This is the lever and gripping head of a chain wrench that turns 26.9 to 60.3 mm steel pipe both ways without unhooking; 30,000 are needed a year. Take the chain's anchor pin as origin, with the grip along −y and angles anticlockwise from +x. The pin's 5.9 mm collar turns in the head, between two link plates 3.3 mm apart with eyes 11.8 mm across. That link swings from 201° to 244°, and at 201° its concave waist, of 6 mm radius, is centred 11.9 mm from the pin at 143°. Any later pin must hook on at both ends, which are 4.5 mm thick; pins are 16 mm long and 12.7 mm apart, and the chain between their ends is 6.3 mm wide. The chain pulls with 7.5 kN and the hand with 300 N, 219 mm from the anchor. The tool is carried all day, gets wet, hangs on 10 mm hooks and fits a 310 mm drawer.

A 7.5 kN chain load, a light grip and 30,000 a year point to a drop forging in 42CrMo4, hardened to 48 HRC and nickel-chrome plated. It parts at mid thickness, with 5° of draft outside.

The head is 17 mm thick, which leaves a 5 mm prong on each side of a 7.0 mm groove for the chain. The shank needs only 9 mm: 300 N × 0.192 m on about 360 mm³ at the neck gives 160 MPa. Panels 2 mm deep in both faces take out more weight.

Two toothed jaws of 24 mm radius, their teeth leaning apart, drive one way each. They are broached, and so is the hook, whose two 4.8 mm seats are cut in one stroke to align.

The anchor web is milled to 3.0 mm, for 0.15 mm of play on each side, and has a 6.0 mm hole. A 6 mm heel at the waist's centre gives the loaded link a round bed. The hanging hole is 15 mm.

CAD program (FreeCAD, mm):

```python
"""Handle."""

import FreeCAD as App
import Part
from FreeCAD import Vector
from math import acos, atan2, copysign, cos, degrees, radians, sin, sqrt, tan

PITCH = 12.7
PLATE_H, PLATE_T, WAIST_R = 11.8, 1.5, 6  # leaf chain laced two and two
SIDE_PLAY = 0.15  # between an outer plate and the two inner ones
STACK = 4 * PLATE_T + 2 * SIDE_PLAY
PIN_D = 4.5
INNER_HOLE = 6
HEAD_T, SHANK_T = 17, 9
DRAFT, INNER_DRAFT, EDGE_R, RIM_R, FLOOR_R = 5, 10, 2, 1, 1.5
SHANK_X, SHANK_TAPER, END_Y, END_W = 12.5, 1.25, -218.5, 25
NECK_FRONT, NECK_BACK = (-12, 16), (-7, 120)  # y and radius where the shank's edges turn into the head
RAMP_FROM, RAMP_TO, RAMP_R = -26, 2, 40
BEVEL_AT, BEVEL_HEADING, BEVEL_SLOPE = (13, 42.5), -9, 18  # both faces fall away toward the nose
HANG_D = 15
PANEL_FROM, PANEL_TO, PANEL_RIM, PANEL_CORNER = -207, -39.5, 3.6, 3
PANEL_DEPTH, PANEL_DRAFT = 2, 20  # the same panel underneath
HOOK_CORNERS = [(15.2, 27, 10), (16.2, 33.3, 3), (22.8, 33.3, 3), (23.3, 42.4, 4.5)]  # x, y, radius, as forged
POCKET_HEADING, POCKET_D, POCKET_FLOOR_D = 232, 18.5, 15
LUG_R, LUG_FILLET, LUG_RUN_OUT = 6.5, 6.3, 50  # the web ends in a round lug that clears the second link
WEB_T, FORGED_WEB_T, ANCHOR_HOLE = 2 * PLATE_T, STACK, INNER_HOLE
HEEL_R, HEEL_AT, HEEL_HEADING = WAIST_R, PLATE_H / 2 + WAIST_R, 143
HEEL_FROM, HEEL_FLAT = 205, 6  # where its arc starts, and the flat from there to the last tooth
UP = Vector(0, 0, 1)
JAWS_HEADING = 60
JAWS = App.Placement(Vector(14.5, 16.5, 0), App.Rotation(UP, JAWS_HEADING))
JAW_X, JAW_R, HOLLOW_R = 13.7, 24, 7.5
JAW_FROM, JAW_TO, FIRST_GROOVE, TOOTH_STEP, TOOTH_LAND = -17, 35, -13, 6.5, 0.25  # angles on a jaw's arc, from its crown outward
GROOVES, ROOT_R, FLANK_L, TOOTH_LEAN = 6, 0.2, 3, 18  # each jaw's teeth lean away from the hollow, the way it drives
NOSE_FROM, NOSE_R, NOSE_HEADING, NOSE_L = 20, 3, -21, 21  # a flat on which the pin before the hooked one bears
FORGED_JAWS = [(24.3, 23.3, 3), (15, 26.3, 20), (5.9, 24.3, 3), (0, 18.2, 6), (-5.9, 24.3, 3), (-15, 26.3, 20), (-27.5, 21.4, 6.5)]  # x, y, radius, with stock for the broach
SEAT, SEAT_D = Vector(18.3, 36.4, 0), PIN_D + 0.3
THROAT_HEADING, THROAT_L, THROAT_R, RUN_OUT_HEADING = 261, 10.5, 6, 292
LIP_L, TIP_R, TIP_ARC = 0.3, 0.8, 135
GROOVE_W = 7  # 0.7 wider than the stack of plates
GROOVE_FLOOR = App.Placement(Vector(15.3, 23.5, 0), App.Rotation(UP, -47))
SWING = (201, 244)


def way(length, heading):
    return Vector(length * cos(radians(heading)), length * sin(radians(heading)), 0)


def heading_of(vector):
    return degrees(atan2(vector.y, vector.x)) % 360


def point(arc, share):
    """The point at this share of an arc, which is given as centre, radius, first and last angle."""
    centre, radius, first, last = arc
    return centre + way(radius, first + share * (last - first))


def span(arc):
    """The two angles between which an arc lies, counterclockwise."""
    _, radius, first, last = arc
    low = min(first, last) + (0 if radius > 0 else 180)
    return low, low + abs(last - first)


def trace(*stops):
    """A face within a closed line through points and arcs, straight from each to the next."""
    edges = []
    here = point(stops[-1], 1) if isinstance(stops[-1], tuple) else stops[-1]
    for stop in stops:
        is_arc = isinstance(stop, tuple)
        start = point(stop, 0) if is_arc else stop
        if (start - here).Length > 1e-6:
            edges.append(Part.makeLine(here, start))
        here = start
        if is_arc:
            edges.append(Part.makeCircle(abs(stop[1]), stop[0], UP, *span(stop)))
            here = point(stop, 1)
    return Part.Face(Part.Wire(edges))


def through(face):
    """A prism on a face, well past both sides of the head."""
    return face.translated(Vector(0, 0, -HEAD_T)).extrude(Vector(0, 0, 2 * HEAD_T))


def rounded(start, corners, end):
    """The arcs that round the corners (x, y, radius) of a line; the radius is negative in a right turn."""
    points = [start, *[Vector(x, y, 0) for x, y, _ in corners], end]
    arcs = []
    for before, at, after, corner in zip(points, points[1:], points[2:], corners):
        come = heading_of(at - before)
        turn = (heading_of(after - at) - come + 180) % 360 - 180
        radius = copysign(corner[2], turn)
        centre = at - way(radius * tan(radians(turn / 2)), come) - way(radius, come - 90)
        arcs.append((centre, radius, come - 90, come - 90 + turn))
    return arcs


def drafted(arcs, height, angle):
    """A prism on a smooth counterclockwise outline, its walls leaning inward: planes and cones."""
    inset, up = height * tan(radians(angle)), Vector(0, 0, height)
    top = [(centre, radius - inset, first, last) for centre, radius, first, last in arcs]
    faces = [trace(*arcs), trace(*top).translated(up)]
    for i, arc in enumerate(arcs):
        centre, radius = arc[:2]
        low, high = span(arc)
        cone = Part.makeCone(abs(radius), abs(radius - inset), height, Vector(0, 0, 0), UP, high - low)
        cone.rotate(Vector(0, 0, 0), UP, low)
        cone.translate(centre)
        faces += [face for face in cone.Faces if isinstance(face.Surface, Part.Cone)]
        wall = [point(arcs[i - 1], 1), point(arc, 0), point(top[i], 0) + up, point(top[i - 1], 1) + up]
        faces.append(Part.Face(Part.makePolygon([*wall, wall[0]])))
    return Part.Solid(Part.Shell(faces))


def shank_edge(side, y, inset=0):
    return Vector(SHANK_X + side * (END_W / 2 - inset - (y - END_Y) * tan(radians(SHANK_TAPER))), y, 0)


def shank_end(y, first, last, inset=0):
    """The arc that joins the shank's two edges at y."""
    half = shank_edge(1, y, inset).x - SHANK_X
    return Vector(SHANK_X, y - half * tan(radians(SHANK_TAPER)), 0), half / cos(radians(SHANK_TAPER)), first, last


def corner_at(place, radius):
    return place.x, place.y, radius


def sink(forging, outline, top, depth, angle, radius):
    """Sinks a recess into a face: drafted walls, a rounded floor and a rounded rim."""
    sunk = drafted(outline, depth, angle)
    floor = max(sunk.Faces, key=lambda face: face.CenterOfMass.z)
    sunk = sunk.makeFillet(radius, floor.Edges).mirror(Vector(0, 0, 0), UP).translated(Vector(0, 0, top))
    skins = forging.Shells + sunk.Shells

    def on_rim(edge):
        middle = Part.Vertex(edge.valueAt((edge.FirstParameter + edge.LastParameter) / 2))
        return all(skin.distToShape(middle)[0] < 1e-3 for skin in skins)

    forging = forging.cut(sunk)
    return forging.makeFillet(RIM_R, [edge for edge in forging.Edges if on_rim(edge)])


def pocket_outline():
    return [
        (way(POCKET_D, POCKET_HEADING), POCKET_D / 2, POCKET_HEADING - 90, POCKET_HEADING + 90),
        (Vector(0, 0, 0), POCKET_D / 2, POCKET_HEADING + 90, POCKET_HEADING + 270),
    ]


def panel_outline():
    corners = [corner_at(shank_edge(side, PANEL_FROM, PANEL_RIM), PANEL_CORNER) for side in (-1, 1)]
    edge = rounded(shank_edge(-1, PANEL_TO, PANEL_RIM), corners, shank_edge(1, PANEL_TO, PANEL_RIM))
    return [*edge, shank_end(PANEL_TO, SHANK_TAPER, 180 - SHANK_TAPER, PANEL_RIM)]


def is_wall(face):
    u0, u1, v0, v1 = face.ParameterRange
    return abs(face.normalAt((u0 + u1) / 2, (v0 + v1) / 2).z) < 0.5


def make_forging():
    corners = [corner_at(shank_edge(1, NECK_BACK[0]), NECK_BACK[1]), *HOOK_CORNERS,
               *[corner_at(JAWS.multVec(Vector(x, y, 0)), r) for x, y, r in FORGED_JAWS],
               corner_at(shank_edge(-1, NECK_FRONT[0]), NECK_FRONT[1])]
    edge = rounded(shank_edge(1, END_Y), corners, shank_edge(-1, END_Y))
    forging = drafted([shank_end(END_Y, 180 - SHANK_TAPER, 360 + SHANK_TAPER), *edge], HEAD_T / 2, DRAFT)

    # the shank is thinner than the head
    low, high = Vector(END_Y - END_W, SHANK_T / 2, 0), Vector(RAMP_TO + 2 * RAMP_R, HEAD_T / 2, 0)
    ramp = rounded(low, [(RAMP_FROM, SHANK_T / 2, RAMP_R), (RAMP_TO, HEAD_T / 2, RAMP_R)], high)
    above = trace(low, *ramp, high, Vector(END_Y - END_W, HEAD_T, 0))
    above.Placement = App.Placement(Vector(-2 * END_W, 0, 0), App.Rotation(Vector(1, 1, 1), 120))  # x, y to y, z
    forging = forging.cut(above.extrude(Vector(4 * END_W, 0, 0)))

    # hanging hole
    hang_top_r = HANG_D / 2 + SHANK_T * tan(radians(INNER_DRAFT))
    forging = forging.cut(Part.makeCone(HANG_D / 2, hang_top_r, SHANK_T, Vector(SHANK_X, END_Y, 0)))

    walls = [face for face in forging.Faces if is_wall(face)]
    forging = forging.makeFillet(EDGE_R, [edge for wall in walls for edge in wall.Edges if edge.BoundBox.ZMin > 1])
    forging = sink(forging, panel_outline(), SHANK_T / 2, PANEL_DEPTH, PANEL_DRAFT, RIM_R)
    forging = sink(forging, pocket_outline(), HEAD_T / 2, (HEAD_T - FORGED_WEB_T) / 2, INNER_DRAFT, FLOOR_R)

    bevel = Part.makeBox(4 * HEAD_T, 4 * HEAD_T, HEAD_T, Vector(-2 * HEAD_T, -2 * HEAD_T, 0))
    bevel.Placement = App.Placement(
        Vector(*BEVEL_AT, HEAD_T / 2),
        App.Rotation(UP, BEVEL_HEADING) * App.Rotation(Vector(1, 0, 0), -BEVEL_SLOPE),
    )
    forging = forging.cut(bevel)
    return forging.fuse(forging.mirror(Vector(0, 0, 0), UP))


def tooth_grooves(side):
    """The right-angled grooves of the rear (-1) or front (1) jaw: each at its root, with its flanks along x and y."""
    grooves = []
    for k in range(GROOVES):
        middle = 90 - side * (FIRST_GROOVE + k * TOOTH_STEP)
        flank = middle - 45 - side * TOOTH_LEAN
        a, b = (Vector(side * JAW_X, 0, 0) + way(JAW_R, middle + s * (TOOTH_STEP - TOOTH_LAND) / 2) for s in (1, -1))
        root = b - way((b - a).dot(way(1, flank)), flank)
        grooves.append(JAWS * App.Placement(root, App.Rotation(UP, flank)))
    return grooves


def jaw_waste():
    """Over the rear jaw, the hollow and the front jaw, and along the nose."""
    rear = (Vector(-JAW_X, 0, 0), JAW_R, 90 + JAW_TO, 90 + JAW_FROM)
    front = (Vector(JAW_X, 0, 0), JAW_R, 90 - JAW_FROM, 90 - NOSE_FROM)
    a, b = point(rear, 1), point(front, 0)
    middle = Vector(0, a.y + sqrt(HOLLOW_R**2 - a.x**2), 0)
    hollow = (middle, HOLLOW_R, heading_of(a - middle), heading_of(b - middle))
    nose_heading = NOSE_HEADING - JAWS_HEADING
    corner = (front[0] + way(JAW_R - NOSE_R, 90 - NOSE_FROM), NOSE_R, 90 - NOSE_FROM, 90 + nose_heading)
    nose = point(corner, 1) + way(NOSE_L, nose_heading)
    side, back = JAW_X + JAW_R, 3 * JAW_R
    outside = [Vector(side, nose.y, 0), Vector(side, back, 0), Vector(-side, back, 0), Vector(-side, point(rear, 0).y, 0)]
    face = trace(rear, hollow, front, corner, nose, *outside)
    face.Placement = JAWS
    stock = through(face)
    groove = Part.makeBox(FLANK_L, FLANK_L, 2 * HEAD_T, Vector(0, 0, -HEAD_T))
    groove = groove.makeFillet(ROOT_R, [edge for edge in groove.Edges if edge.BoundBox.ZLength > FLANK_L])
    for place in tooth_grooves(-1) + tooth_grooves(1):
        placed = groove.copy()
        placed.Placement = place
        stock = stock.fuse(placed)
    return stock


def hook_waste():
    """From the back of the head up the throat, round the seat and round the hook's tip."""
    throat, lip = (SEAT + way(SEAT_D / 2, THROAT_HEADING + side * 90) for side in (-1, 1))
    knee = throat + way(THROAT_L, THROAT_HEADING)
    start = knee + way(THROAT_L, RUN_OUT_HEADING)
    flank = rounded(start, [(knee.x, knee.y, THROAT_R)], throat)
    seat = (SEAT, SEAT_D / 2, THROAT_HEADING - 90, THROAT_HEADING - 270)
    tip_centre = lip + way(LIP_L, THROAT_HEADING) + way(TIP_R, THROAT_HEADING + 90)
    tip = (tip_centre, TIP_R, THROAT_HEADING - 90, THROAT_HEADING - 90 + TIP_ARC)
    run_out = point(tip, 1) + way(SEAT_D, THROAT_HEADING + TIP_ARC)
    back = SEAT.x + 2 * HEAD_T
    outside = [Vector(back, run_out.y, 0), Vector(back, start.y, 0)]
    return through(trace(start, *flank, seat, tip, run_out, *outside))


def by_heel(from_anchor, from_heel):
    """The point in the pocket's mouth at these distances from the anchor and from the heel's centre."""
    return way(from_anchor, HEEL_HEADING + degrees(acos((from_anchor**2 + HEEL_AT**2 - from_heel**2) / (2 * from_anchor * HEEL_AT))))


def lug_line():
    """From the neck round the lug and the heel to the rear jaw."""
    heel, blend = way(HEEL_AT, HEEL_HEADING), by_heel(LUG_R + LUG_FILLET, HEEL_R + LUG_FILLET)
    neck = (way(LUG_R + LUG_FILLET, SWING[1]), LUG_FILLET, SWING[1] - 180 - LUG_RUN_OUT, SWING[1] - 180)
    eye = (Vector(0, 0, 0), LUG_R, SWING[1], heading_of(blend))
    hollow = (blend, LUG_FILLET, heading_of(blend) - 180, heading_of(heel - blend))
    arc = (heel, HEEL_R, heading_of(blend - heel), HEEL_FROM)
    return [neck, eye, hollow, arc, point(arc, 1) + way(HEEL_FLAT, HEEL_FROM - 90)]


def pocket_line():
    """From the neck round the first link's eye and out over the heel."""
    heel, corner = way(HEEL_AT, HEEL_HEADING), by_heel(POCKET_FLOOR_D / 2, HEEL_R)
    eye = (Vector(0, 0, 0), POCKET_FLOOR_D / 2, POCKET_HEADING - 270, heading_of(corner))
    arc = (heel, HEEL_R, heading_of(corner - heel), POCKET_HEADING)
    return [point(eye, 0) + way(POCKET_D / 2 * 1, POCKET_HEADING), eye, arc]


mouth = way(2 * PITCH, POCKET_HEADING - 20)

# jaws, teeth, nose and hook
handle = make_forging().cut(jaw_waste()).cut(hook_waste())

# the chain lies between the two prongs
groove = Part.makeBox(4 * HEAD_T, 2 * HEAD_T, GROOVE_W, Vector(-2 * HEAD_T, 0, -GROOVE_W / 2))
groove.Placement = GROOVE_FLOOR
handle = handle.cut(groove)

# lug and heel
waste = through(trace(*lug_line(), mouth))
for side in (1, -1):  # the faces of the web
    face = trace(*pocket_line(), mouth).translated(Vector(0, 0, side * WEB_T / 2))
    waste = waste.fuse(face.extrude(Vector(0, 0, side * HEAD_T)))
handle = handle.cut(waste.removeSplitter())

handle = handle.cut(Part.makeCylinder(ANCHOR_HOLE / 2, 2 * HEAD_T, Vector(0, 0, -HEAD_T)))

result = handle
Part.show(result)
```
